At each corner of a lifting tray a block has to carry one end of a fixed guide rod and let a lift shaft turn. Take x from the tray's middle, z from its underside, and the block's mid-plane as zero along the rods.

The rod is 6 mm in diameter at x = 58, z = 5.4, and stops 1 mm short of the mid-plane. It arrives from one side at the front corners and from the other at the rear. The shaft is 5 mm, at x = 83.3, z = 6.2, runs right through and turns at 40 rpm with up to 45 N on it, belt pull included. The tray is 1 mm sheet; its M3 threads at x = 49.5 and 71 are in collars 4 mm wide that rise 1.1 mm above the sheet. The aisle's side is at x = 95.5, and the tray's own side stands up inside it, with its inner face at x = 90. At the rear corners a clip and a gear on the shaft sit 5.2 mm either side of the mid-plane, so that the block between them holds the shaft endwise. Over the rear blocks a cartridge and its hook pass at z = 11, as far out as x = 56.2. One design should serve all four corners, 12,000 a year, without lubrication.

Acetal can be the bearing itself, so one moulding replaces a bracket and a bush. Over a 10 mm length the shaft presses with 45 / (5 x 10) = 0.9 MPa, which is light for acetal running dry.

A 3 mm base carries two upright bosses. The shaft's bore is 5.2 mm and goes right through. The rod has a blind 6.1 mm seat from each side, with a 1.2 mm web between them. Only one seat is used at any corner, but having both lets the same block fit front and rear, and half a turn makes it fit the other side of the tray. The web also holds the rod endwise, with 0.4 mm of play at each end, so the rod needs no clip or groove.

Slides from both ends form the bores. The two screw holes are widened to 4.6 mm for 1.4 mm from below, so the base drops over the tray's collars and sits flat on the sheet.

The part in CadQuery (millimetres):

```python
"""Corner block."""

import cadquery as cq

T = 1
M3_HOLE = 3.4
SIDES = (1, -1)
DECK = 11
SHAFT_X = 83.3
SHAFT_Z = 6.2
SHAFT_D = 5
ROD_X = 58
ROD_Z = 5.4
ROD_D = 6
BLOCK_L = 10
BLOCK_SCREWS = (49.5, 71)
BLOCK_WEB = 1.2
PLATE = 3


def bush(x, y0, y1, base, top, width=9):
    return (
        cq.Workplane("XY", origin=(x, (y0 + y1) / 2, base))
        .rect(width, y1 - y0)
        .extrude(top - base, taper=0.55)
    )


half = BLOCK_L / 2
x0, x1 = BLOCK_SCREWS[0] - 4, SHAFT_X + 4.3

corner = (
    cq.Workplane("XY", origin=((x0 + x1) / 2, 0, T))
    .rect(x1 - x0, BLOCK_L)
    .extrude(PLATE)
    .faces("<Z")
    .workplane(origin=(0, 0, T))
    .pushPoints([(x, 0) for x in BLOCK_SCREWS])
    .cboreHole(M3_HOLE, 4.6, 1.4)
    .union(bush(ROD_X, -half, half, T + PLATE, DECK - 1))
    .union(bush(SHAFT_X, -half, half, T + PLATE, DECK + 0.5, 8.6))
)

shaft_hole = (
    cq.Workplane("XZ", origin=(SHAFT_X, 0, SHAFT_Z))
    .circle((SHAFT_D + 0.2) / 2)
    .extrude(half, both=True)
)
corner = corner.cut(shaft_hole)

for s in SIDES:
    rod_hole = (
        cq.Workplane("XZ", origin=(ROD_X, s * half, ROD_Z))
        .circle((ROD_D + 0.1) / 2)
        .extrude(s * (half - BLOCK_WEB / 2))
    )
    corner = corner.cut(rod_hole)

result = corner
```
